Two rubber dampers hold the ball bearing of a vacuum pump, and this nut closes their seat from below. It has to squeeze them by a fixed amount, whatever the torque. Sizes in mm, z up from the ceiling of the oil chamber.

- Motor housing, nickel-plated bronze: M28 x 1 thread from z 0 to 3.5, a relief, then a shoulder at z 5.5 where the bore narrows to 25.
- Washer, 18 x 25 x 0.5: lies in that bore directly above the shoulder and presses on the lower damper.
- Oil nut: a cone on the shaft, up to 11.5 across at this level, spins through the middle at 60,000 rpm and carries oil upward.
- Oil felts: press lightly against the ceiling, so nothing may stand below z 0.

The works' spanner has two 2.5 mm pins on a 22.5 mm circle. It reaches the nut through a 39 mm opening. Diester oil, 70 °C at most. 1,500 a year.

A fixed squeeze needs a metal stop. The nut is 5.5 mm high: its top meets the housing's shoulder just as its underside comes level with the ceiling. The rubber's squeeze then depends on the heights of the parts and of the moulded dampers themselves, not on the torque, and the felts find a flat surface.

I turn it from 303, which cuts a clean fine thread and does not rust.

- **Bore, 17 mm.** It leaves about 2.7 mm round the spinning cone for the oil film, and the rim still supports the 18 mm washer all round.
- **Thread.** M28 x 1 over the full height engages the housing along 3 mm, about three turns, after the chamfer.
- **Spanner holes.** Two blind holes, 2.7 mm wide and 3 mm deep, open downward. Holes of 2.5 mm would give the spanner's 2.5 mm pins no play, and the pins might not enter; these give 0.2 mm. They leave 1.4 mm to the bore and 0.8 mm to the root of the thread. Being blind, they keep the face under the washer whole.
- **Chamfers.** 0.5 mm on every turned edge starts the thread and keeps burrs out of the oil.

CAD program (OpenSCAD, mm):

```openscad
// Ring nut.

$fn = 96;

EDGE = 0.5;
M28 = 28;
OIL_TOP = 21.5;
NUT_SEAT = 27;
RING_NUT_BORE = 17;
// Two holes for the works' pin spanner.
PIN_D = 2.5;
PIN_PLAY = 0.2;  // lets both pins enter
PIN_PCD = 22.5;
PIN_DEPTH = 3;
RING_NUT_H = NUT_SEAT - OIL_TOP;
eps = 0.01;

// A plain ring, with all four edges chamfered.
module ring(bore, d, z0, z1, edge) {
    ri = bore / 2;
    ro = d / 2;
    rotate_extrude()
        polygon([
            [ri + edge, z0], [ro - edge, z0],
            [ro, z0 + edge], [ro, z1 - edge],
            [ro - edge, z1], [ri + edge, z1],
            [ri, z1 - edge], [ri, z0 + edge]
        ]);
}

// The room of a blind hole, down from z = 0.
module drilled(d, depth) {
    rotate_extrude()
        polygon([
            [0, -depth - d / 2 / tan(59)],
            [d / 2, -depth],
            [d / 2, eps],
            [0, eps]
        ]);
}

difference() {
    ring(RING_NUT_BORE, M28, 0, RING_NUT_H, EDGE);
    for (a = [0, 180])
        rotate(a)
            translate([PIN_PCD / 2, 0, 0])
                rotate([180, 0, 0])
                    drilled(PIN_D + PIN_PLAY, PIN_DEPTH);
}
```
